Four hangers carry the payload frame of a camera drone below its fuselage. Coordinates are x outward from the centre and z up from the deck, in mm.

- Top: seats on the fuselage plate at z -2, which has a 2.7 mm hole at x 51.
- Bottom: a strip lies against it at z -100, with 2.7 mm holes at x 92 and 98.
- A 12 mm tube runs through at (62, -11), square to the hanger, and ties two hangers together.
- An equipment plate lies on its side, with 2.7 mm holes at (63, -27) and (65, -41).
- Load: pack, gimbal, camera and extra kit come to 4.7 kg. At three times gravity that is 35 N down on each foot.
- 6,000 a year; light weight matters.

The foot stands 33 mm further out than the tube, so the hanger is a cranked bracket in bending. Just above the knee, where the limb is 13 mm wide, 35 N acts about 30 mm to the side: 1.1 N m on a section modulus near 200 mm³, or about 6 MPa. Glass-filled nylon has plenty in hand, so the aim is low weight and even cooling.

It is injection moulded, parted in its middle plane. The outline is 8 mm thick with a rim, a 5 mm web inside it, and deeper pockets down to 2.4 mm at the knee and along both limbs. Bosses stand round the tube and the two side screws.

The tube's hole tapers slightly from both faces and is tightest in the middle, at about 12.07 mm, for bonding. The upright screw holes lie across the mould's opening direction, so they are drilled afterwards, 2 mm wide for thread-forming screws.

The part in FreeCAD (millimetres):

```python
"""Hanger."""

import math
import FreeCAD as App
import Part
from FreeCAD import Vector

PLATE_T = 2
DRAFT = 1
RAIL_D, RAIL_X = 12, 62
UPPER_RAIL_Z = -11
HANGER_T = 8
HANGER_SCREW = 51
HANGER_HOLES = [(63, -27), (65, -41)]
STRIP_X, STRIP_Z = 95, -100


def narrowing(length, taper):
    return length * math.tan(math.radians(taper))


def outline(corners, y, inset=0):
    """A wire at y through corners (x, z) or (x, z, radius), given anticlockwise; inset moves rounded outlines inward."""
    ends, edges = [], []
    for before, corner, after in zip(corners[-1:] + corners, corners, corners[1:] + corners[:1]):
        here = Vector(corner[0], y, corner[1])
        if len(corner) == 2:
            ends.append([here])
            continue
        back = (Vector(before[0], y, before[1]) - here).normalize()
        on = (Vector(after[0], y, after[1]) - here).normalize()
        radius, half_angle = corner[2], back.getAngle(on) / 2
        middle = (back + on).normalize()
        centre = here + middle * (radius / math.sin(half_angle))
        reach = radius / math.tan(half_angle)
        convex = back.z * on.x - back.x * on.z > 0
        scale = 1 - inset / radius if convex else 1 + inset / radius
        arc = [here + back * reach, centre - middle * radius, here + on * reach]
        ends.append([centre + (p - centre) * scale for p in arc])
    for a, b in zip(ends, ends[1:] + ends[:1]):
        if len(a) == 3:
            edges.append(Part.Arc(*a).toShape())
        edges.append(Part.LineSegment(a[-1], b[0]).toShape())
    return Part.Wire(edges)


def slot(a, b, radius, y):
    """A slot-shaped wire at y round the centres a and b (x, z)."""
    a, b = Vector(a[0], y, a[1]), Vector(b[0], y, b[1])
    along = (b - a).normalize() * radius
    across = Vector(along.z, 0, -along.x)
    return Part.Wire([
        Part.Arc(b + across, b + along, b - across).toShape(),
        Part.LineSegment(b - across, a - across).toShape(),
        Part.Arc(a - across, a - along, a + across).toShape(),
        Part.LineSegment(a + across, b + across).toShape(),
    ])


def rod(d, start, end, at, taper=0):
    """Round bosses from start to end along Y; with taper they narrow toward the end."""
    length, way = abs(end - start), Vector(0, end - start, 0)
    feet = [Vector(x, start, z) for x, z in at]
    if taper:
        return [Part.makeCone(d / 2, d / 2 - narrowing(length, taper), length, f, way) for f in feet]
    return [Part.makeCylinder(d / 2, length, f, way) for f in feet]


drilled = True

knee, half, rail = (66, -54), HANGER_T / 2, [(RAIL_X, UPPER_RAIL_Z)]
shape = [(46, -PLATE_T, 1), (46, -12, 2), (55, -20, 4), (58.5, -48, 6), (56.5, -56, 6), (64, -64, 6), (STRIP_X - 8, -94, 4), (STRIP_X - 8, STRIP_Z, 1), (STRIP_X + 7, STRIP_Z, 1),
         (STRIP_X + 7, -93, 3), (75, -58, 5), (75, -50, 5), (71.5, -45, 5), (71, -PLATE_T, 1)]
recess = [(47.6, -3.6, 0.6), (47.6, -11.3, 1), (56.5, -19.3), (60.2, -48), (58.4, -55.6, 4), (65.2, -62.8), (STRIP_X - 6.4, -93.4), (STRIP_X - 6.4, STRIP_Z + 1.6, 0.6),
          (STRIP_X + 5.4, STRIP_Z + 1.6, 0.6), (STRIP_X + 5.4, -93.6, 2), (73.4, -58.6), (73.4, -50.5, 3), (69.9, -45.4), (69.4, -3.6, 0.6)]

# one side, from the middle plane to y = half
side = Part.makeLoft([outline(shape, 0), outline(shape, half, narrowing(half, DRAFT))], True, True)
side = side.cut(Part.Face(outline(recess, 2.5)).extrude(Vector(0, half - 2.5, 0)))
pockets = rod(11, half, 1.2, [knee], 2)
for a, b, width in [((74, -66.5), (90, -87), 6.5), ((63.8, -33), (64.2, -35), 5.5)]:
    floor = slot(a, b, width / 2 - narrowing(half - 1.2, 2), 1.2)
    pockets.append(Part.makeLoft([slot(a, b, width / 2, half), floor], True, True))
side = side.cut(pockets)
side = side.fuse(rod(5, 0, half, HANGER_HOLES, DRAFT) + rod(RAIL_D + 4, 0, half, rail, DRAFT)).removeSplitter()
side = side.cut(rod(RAIL_D + 0.15, half, 0, rail, 0.6))

hanger = side.fuse(side.mirror(Vector(0, 0, 0), Vector(0, 1, 0))).removeSplitter()
hanger = hanger.cut(rod(2, -half, half, HANGER_HOLES))
if drilled:
    hanger = hanger.cut([
        Part.makeCylinder(1, 7.5, Vector(HANGER_SCREW, 0, -PLATE_T), Vector(0, 0, -1)),
        Part.makeCylinder(1, 7, Vector(STRIP_X - 3, 0, STRIP_Z)),
        Part.makeCylinder(1, 7, Vector(STRIP_X + 3, 0, STRIP_Z)),
    ])

result = hanger
Part.show(result)
```
